- Hand-opened base of a desk stand; also its tripod mount. Heights from the desk; x right, y rearward from the centre; angles from x toward y.
- Shell edge: radius 46.5, height 4.8.
- Battery floor above: 6.5 to 8.3 high. Curved tracks at 12° and 190°, radius 35.75 to 38.35, for hooks 7 and 10 mm wide; entries reach radius 41.5, 20° back.
- Floor's sprung latch: tooth face at y 8.8, x 28.5 to 34, lower edge 5.5 high. Release knob 5.4 across at (28.5, 6.4), down to 0.9.
- Three cells, 14.3 across, 15 apart, axes 16.7 high.
- Brass 1/4-20 nut, 9 × 6.5, central, mouth 0.7 high.
- Three adhesive pads, 14 × 9.5 × 1, radius 37.5, one at the rear.
- Loads: 5.6 N acting up to 34 mm off centre without tipping; 2 N m from a tripod.
- 200,000 a year.

Three pads alone tip at 25 mm from the centre, and the load reaches 34. So six toes stand on the rim, out to 44.2 mm and 0.1 mm off the desk. The pads still carry the stand on an uneven desk, and the toes catch it after a third of a degree.

The plate is ABS, injection moulded round the brass nut, with a 2.4 mm floor and six ribs. The pads lie in recesses 0.3 mm deep, which stop them creeping sideways.

A smooth round nut would turn in the plate, for its groove only stops it from pulling out. The ABS shrinks onto it and holds about 0.7 N m when new (0.5% shrinkage, friction 0.25), less as it creeps, but the tripod brings 2 N m. So the nut's designer is asked for a straight knurl of 0.8 mm pitch on its 9 mm diameter, both sides of the groove: 36 grooves, 0.25 mm deep. The plate is drawn round it and fills them. The 2 N m then shear the ABS in the knurl at about 5.6 MPa, which it bears easily.

Two hooks reach 3 mm over the battery floor. Windows under them let the mould form them without slides. The wide hook can't pass the narrow entry, so the plate goes on one way only.

A 3 mm thick lug stops against the latch's tooth and takes the tripod's torque. The release knob lies sunk in a curved slot, so it isn't pressed by accident. Two finger dents help to turn the plate. The nut's boss and a ring end 0.3 mm under the cells and keep them from dropping.

The part in build123d (millimetres):

```python
"""Bottom plate."""

from functools import cache
from math import atan2, degrees, hypot, radians, tan
from build123d import *

DRAFT = 1
LEAST_DRAFT = 0.6
SHELL_WALL = 2.4
ON_END = (Align.CENTER, Align.CENTER, Align.MIN)
CUT, KEEP = Mode.SUBTRACT, Mode.INTERSECT
UNC_D = 6.35
CELL_D = 14.3
BASE_R, SEAM_Z, SEAM_GAP = 46.5, 4.6, 0.4
PLATE_Z, FOOT_L, FOOT_W, FOOT_T, FOOT_CIRCLE = 0.7, 14, 9.5, 1, 37.5
TOE_R, TOE_L, TOE_W, TOE_GAP, TOE_ANGLE = 44.2, 7, 1.6, 0.1, 44.5
DENT_D, DENT_DEPTH, DENT_R, DENT_ANGLE, PLATE_RIB_ANGLE = 12, 1.4, 26, 140, 50
TRIPOD_D, TRIPOD_L = 9, 6.5
TRAY_Z = 6.5
TRAY_T = 1.8
TRAY_R = 43.6
HOOK_R, HOOK_T, HOOK_REACH, TWIST = 36, 2, 3, 20
HOOK_ANGLES, HOOK_WIDTHS = (12, 190), (7, 10)  # the wide hook can't pass the narrow entry by the latch, so the plate goes on one way only
LATCH_FACE = 8.8
LATCH_LUG_T = 3
LATCH_LUG_Z = TRAY_Z - 0.2
LATCH_KNOB = (28.5, 6.4)
LATCH_KNOB_D = 5.4
CELL_Z = 16.7


def turned(*points):
    """A solid of revolution about z from (radius, height) corners."""
    with BuildPart() as solid:
        with BuildSketch(Plane.XZ):
            Polygon(*points, align=None)
        revolve()
    return solid.part


def post(d, root, tip, draft=LEAST_DRAFT):
    """A round post or core pin along z, d across at its tip and wider toward its root."""
    return turned((0, root), (d / 2 + abs(tip - root) * tan(radians(draft)), root), (d / 2, tip), (0, tip))


def block(x0, x1, y0, y1, root, tip, draft=LEAST_DRAFT, r=0):
    """A rib or pocket along z, with these sizes at its tip and wider toward its root."""
    with BuildPart() as solid:
        for z, grow in ((root, abs(tip - root) * tan(radians(draft))), (tip, 0)):
            with BuildSketch(Plane.XY.offset(z)) as section:
                with Locations(((x0 + x1) / 2, (y0 + y1) / 2)):
                    Rectangle(abs(x1 - x0) + 2 * grow, abs(y1 - y0) + 2 * grow)
                if r:
                    fillet(section.vertices(), r + grow)
        loft(ruled=True)
    return solid.part


HOOK_Z, HOOK_END = TRAY_Z + TRAY_T + 0.2, HOOK_R + HOOK_T + HOOK_REACH
FOOT_ANGLES = (0, 120, 240)  # from the rear
FEET = [Rot(0, 0, a) * Pos(0, FOOT_CIRCLE) for a in FOOT_ANGLES]
TOES = [Rot(0, 0, 90 + a + side * TOE_ANGLE) for a in FOOT_ANGLES for side in (1, -1)]
HOOKS = [(Rot(0, 0, angle), width) for angle, width in zip(HOOK_ANGLES, HOOK_WIDTHS)]


def sector(inner, outer, width, root, tip):
    """A short piece of a ring on +x, with draft from its tip to its root."""
    grow = abs(tip - root) * tan(radians(DRAFT))
    with BuildPart() as piece:
        add(turned((inner - grow, root), (outer + grow, root), (outer, tip), (inner, tip)), rotation=(0, 0, 180))
        add(block(inner - 2, outer + 2, -width / 2, width / 2, root, tip), mode=KEEP)
    return piece.part


def hook_window(width):
    """The opening under a bayonet hook."""
    return sector(HOOK_R + HOOK_T, HOOK_END + 0.3, width + 0.6, 0, HOOK_Z)


LATCH_WAIST_Z = PLATE_Z + DENT_DEPTH


def latch_slot(z, flare):
    """The plate's slot for the latch's knob, from its waist to a height z.."""
    with BuildPart() as slot:
        for level, grow in ((LATCH_WAIST_Z, 0), (z, abs(z - LATCH_WAIST_Z) * tan(radians(flare)))):
            with BuildSketch(Plane.XY.offset(level)):
                with BuildLine(mode=Mode.PRIVATE) as way:
                    CenterArc((0, 0), hypot(*LATCH_KNOB), degrees(atan2(LATCH_KNOB[1], LATCH_KNOB[0])), TWIST)
                SlotArc(way.wire(), LATCH_KNOB_D + 0.8 + 2 * grow)
        loft(ruled=True)
    return slot.part


@cache
def make_bottom_plate():
    floor, rim, spigot = PLATE_Z + SHELL_WALL, SEAM_Z - SEAM_GAP / 2, TRAY_R + 0.1
    cell_rest = CELL_Z - CELL_D / 2 - 0.3
    with BuildPart() as plate:
        with BuildSketch(Plane.XZ) as profile:
            Polygon((0, PLATE_Z), (BASE_R - 0.1, PLATE_Z), (BASE_R, rim), (spigot, rim), (spigot - 0.1, TRAY_Z), (spigot - 1.5, TRAY_Z),
                    (spigot - 1.6, floor + 0.8), (spigot - 2.4, floor), (0, floor), align=None)
            fillet(profile.vertices().sort_by_distance((BASE_R, PLATE_Z, 0))[0], 3.2)
        revolve()
        # Tripod boss, the ring that backs the cells, ribs and bayonet hooks
        add(post(TRIPOD_D + 5, floor - 1, cell_rest, DRAFT), rotation=(0, 0, 30))
        add(turned((17.8, floor - 1), (19.2, floor - 1), (19.1, cell_rest), (17.9, cell_rest)))
        with PolarLocations(0, 6, PLATE_RIB_ANGLE):
            add(block(TRIPOD_D / 2 + 1, spigot - 1, -0.55, 0.55, floor - 1, TRAY_Z - 0.8))
        for place, width in HOOKS:
            with Locations(place):
                add(sector(HOOK_R, HOOK_END, width, floor - 1, HOOK_Z + TRAY_T))
                add(hook_window(width), mode=CUT)
        # The latch's lug and slot, two finger dents and the toes
        add(block(LATCH_KNOB[0] + 1, HOOK_R - 0.8, LATCH_FACE + 0.15, LATCH_FACE + 0.15 + LATCH_LUG_T, floor - 1, LATCH_LUG_Z))
        add([latch_slot(TRAY_Z, DRAFT), latch_slot(0, 45)], mode=CUT)
        with PolarLocations(DENT_R, 2, DENT_ANGLE):
            add(post(DENT_D + 2, floor - 0.5, floor + DENT_DEPTH - 0.4, 30))
            add(post(DENT_D - 2, 0, PLATE_Z + DENT_DEPTH, 30), mode=CUT)
        with Locations(*TOES):
            add(sector(TOE_R - TOE_W, TOE_R, TOE_L, PLATE_Z + 0.6, TOE_GAP))
        with Locations((0, 0, PLATE_Z)):  # moulded round the nut
            add([make_tripod_nut(), post(UNC_D + 0.5, -1, TRIPOD_L, 0), post(TRIPOD_D, -1, TRIPOD_CHAMFER, 0)], mode=CUT)
        with BuildSketch():
            with Locations(*FEET):
                SlotOverall(FOOT_L + 0.4, FOOT_W + 0.4)
        extrude(amount=FOOT_T, mode=CUT)
    return plate.part


TRIPOD_CHAMFER, TRIPOD_GROOVE_D, TRIPOD_GROOVE_W = 0.3, 8, 1.5
TRIPOD_KNURLS, TRIPOD_KNURL_DEPTH = 36, 0.25  # a straight knurl of 0.8 pitch, which runs out in the chamfers


def make_tripod_nut():
    with BuildPart() as nut:
        Cylinder(TRIPOD_D / 2, TRIPOD_L, align=ON_END)
        chamfer(nut.edges().filter_by(GeomType.CIRCLE), TRIPOD_CHAMFER)
        with BuildSketch():  # the plate fills the knurl too, so the nut can't turn
            with PolarLocations(TRIPOD_D / 2, TRIPOD_KNURLS, 180 / TRIPOD_KNURLS):
                RegularPolygon(TRIPOD_KNURL_DEPTH, 4)
        extrude(amount=TRIPOD_L, mode=CUT)
        with BuildSketch(Plane.XY.offset(TRIPOD_L / 2)):  # the plate fills this groove
            Circle(TRIPOD_D)
            Circle(TRIPOD_GROOVE_D / 2, mode=CUT)
        extrude(amount=TRIPOD_GROOVE_W / 2, both=True, mode=CUT)
        Hole(UNC_D / 2)
    return nut.part


result = make_bottom_plate()
```
